A charging dock for a cleaning robot needs its upright housing, 50,000 a year. It hides a circuit board and takes knocks from a 3.6 kg robot at 0.3 m/s.

Datum: the dock's centre on top of its foot; the robot comes from −y.

- Foot: 155.4 x 52.4 mm at its top, with round ends, two 2.9 mm screws from below at x ±62, reaching z 7.6.
- Circuit board: 64 x 46.5 mm, within x ±32 and y −23.5 to 23, its top at z 8.1; what stands on it reaches z 27.4.
- Three infrared beams leave to the front, within x ±18 and z 8 to 26. They must pass, but the inside must not be seen.
- Power socket behind: axis at x 13, z 14.6; its plug has a 9 mm body.
- Contact strips, 8 mm wide and 0.4 mm thick, lie on the foot and leave at the front at x ±45.5.
- Cap: 155 x 52 mm with round ends, seated at z 74, with two 3.7 mm pegs at x ±40, 2.9 mm long.
- Light guide: through the middle of the top, 4.8 x 3.4 mm, with a shoulder of 8.6 x 6.2 x 1 mm under the cap.

The beams settle the material: PC that is darkened with an infrared-clear dye, not with carbon black, lets the beams through and hides the board, so the front needs no separate window. It is also tough against knocks.

The body is a hood with round ends, 2 mm thick in walls and roof and open below, so it drops over the board. It is 0.1 mm proud of the foot all round.

Two posts run from foot to roof. Each takes its screw in a 2.3 mm hole 8.5 mm deep. Above that they are hollow from the top, which avoids thick plastic and sink marks, and the cap hides the openings. Each hollow runs down to z 8.5, where it meets the screw hole, so that the mould's pin for it locks into the one that forms the screw hole. The pin is 65.5 mm long and only 3.2 mm thick at its tip: if the hollow stopped 1.5 mm higher, the pin would be held at one end only, and the melt would bend it. Held at both ends, it bends less than a tenth as far under the same push. The screw ends at z 7.6, below the hollow, so it loses no grip.

The roof has two 4 mm holes for the cap's pegs, and a slot with a 9 x 6.6 mm recess that holds the light guide's shoulder level with the roof. Notches 9 mm wide and 0.7 mm high let the contact strips out under the front edge.

Only the 10.6 mm hole for the plug lies across the mould's opening, so one side core is enough.

CAD program (build123d, mm):

```python
"""Dock body. z counts from the floor, 5.5 mm below the top of the foot."""

import math
from build123d import *

DRAFT = 1  # on the plug's hole
RIB_DRAFT = 0.6  # on walls, posts, bosses and pockets
BIG_PILOT = 2.3
BIG_BOSS = 6.2
BOARD_T = 1.6
CHARGE_X = 45.5
DOCK_L, DOCK_W, DOCK_H, DOCK_CAP_T = 155, 52, 82, 2.5
PEG_D = 4
FOOT_TOP = 5.5
DOCK_SCREWS = [(-62, 0), (62, 0)]
DOCK_BOARD_Z = 12
JACK_AT = (13, 9.3)
CONTACT_W = 8


def poly(points, r=0):
    with BuildSketch() as s:
        area = sum(a[0] * b[1] - a[1] * b[0] for a, b in zip(points, [*points[1:], points[0]]))
        Polygon(*(points if area > 0 else points[::-1]), align=None)
        if r:
            fillet(s.vertices(), r)
    return s.sketch


def rect(x0, x1, y0, y1, r=0):
    return poly([(x0, y0), (x1, y0), (x1, y1), (x0, y1)], r)


def tile(at, w, h, r=0):
    return rect(at[0] - w / 2, at[0] + w / 2, at[1] - h / 2, at[1] + h / 2, r)


def discs(points, d):
    with BuildSketch() as s:
        with Locations(*points):
            Circle(d / 2)
    return s.sketch


def disc(d, at=(0, 0)):
    return discs([at], d)


def slot(a, b, w):
    with BuildSketch() as s:
        with Locations(((a[0] + b[0]) / 2, (a[1] + b[1]) / 2)):
            SlotCenterToCenter(math.dist(a, b), w, rotation=math.degrees(math.atan2(b[1] - a[1], b[0] - a[0])))
    return s.sketch


def merged(sketches):
    first, *rest = sketches
    return first + rest if rest else first


REAR_VIEW = Plane.XZ  # sketches on it are drawn in x and z; heights count toward -y, the dock's front


def prism(sketch, z0, z1, draft=RIB_DRAFT, on=Plane.XY):
    """The sketch at height z0, narrowing by its draft on the way to z1."""
    solids, way = [], Vector(0, 0, z1 - z0)
    for face in sketch.faces():
        solid = Solid.extrude(face.moved(Pos(0, 0, z0)), way)
        if draft:
            sides = [f for f in solid.faces() if abs(f.normal_at().Z) < 0.5]
            solid = solid.draft(sides, Plane((0, 0, z0), z_dir=way), draft)
        solids.append(solid.moved(on.location))
    return solids


def pad(sketch, z0, z1, draft=RIB_DRAFT, on=Plane.XY):
    add(prism(sketch, z0, z1, draft, on))


def pocket(sketch, z0, z1, draft=RIB_DRAFT, on=Plane.XY):
    add(prism(sketch, z0, z1, draft, on), mode=Mode.SUBTRACT)


def bore(points, d, z0, z1, on=Plane.XY):
    pocket(discs(points, d), z0, z1, 0, on)


def inside_corners(part):
    """The edges where two faces meet in a sharp inside corner."""
    first, found = {}, []
    for face in part.faces():
        for edge in face.edges():
            normal = face.normal_at(edge @ 0.5)
            if edge in first and normal.cross(first[edge]).dot(edge % 0.5) < -0.5:
                found.append(edge)
            first[edge] = normal
    return found


def cove(builder, r, where=lambda middle: True):
    """Rounds the sharp inside corners that a moulding has so far, or those whose middle lies in a certain place."""
    fillet([edge for edge in inside_corners(builder.part) if where(edge @ 0.5)], r)


def stadium(grow=0):
    half = (DOCK_L - DOCK_W) / 2
    return slot((-half, 0), (half, 0), DOCK_W + 2 * grow)


CONTACT_SCREWS = [(CHARGE_X, 0), (-CHARGE_X, 0)]
DOCK_PEGS = [(s * 40, 0) for s in (1, -1)]
DOCK_ROOF = DOCK_H - DOCK_CAP_T
JACK_Z = DOCK_BOARD_Z + BOARD_T + 6.5


def dock_body_sides():
    return {"+Y": prism(disc(10.6, (JACK_AT[0], JACK_Z)), -29, -23.2, DRAFT, REAR_VIEW)}


sides = True

with BuildPart() as body:
    pad(stadium(0.3), FOOT_TOP, DOCK_ROOF)
    pocket(stadium(-1.7), FOOT_TOP, DOCK_ROOF - 2)
    pad(discs(DOCK_SCREWS, BIG_BOSS), FOOT_TOP, DOCK_ROOF - 1, -RIB_DRAFT)
    cove(body, 1)
    bore(DOCK_SCREWS, BIG_PILOT, FOOT_TOP, FOOT_TOP + 8.5)
    pocket(discs(DOCK_SCREWS, 3.2), FOOT_TOP + 8.5, DOCK_ROOF + 1, -RIB_DRAFT)  # meets the screw hole, so that the mould's two pins hold each other
    pad(discs(DOCK_PEGS, 7.4), DOCK_ROOF - 1, DOCK_ROOF - 3)
    bore(DOCK_PEGS, PEG_D, DOCK_ROOF - 6, DOCK_ROOF)
    pocket(tile((0, 0), 5.2, 3.8, 1), DOCK_ROOF + 1, DOCK_ROOF - 3)
    pocket(tile((0, 0), 9, 6.6, 1), DOCK_ROOF + 0.1, DOCK_ROOF - 1.05)
    pocket(merged([tile((x, -DOCK_W / 2), CONTACT_W + 1, 8) for x, y in CONTACT_SCREWS]), FOOT_TOP - 1, FOOT_TOP + 0.7)
    if sides:
        add(dock_body_sides()["+Y"], mode=Mode.SUBTRACT)

result = body.part
```
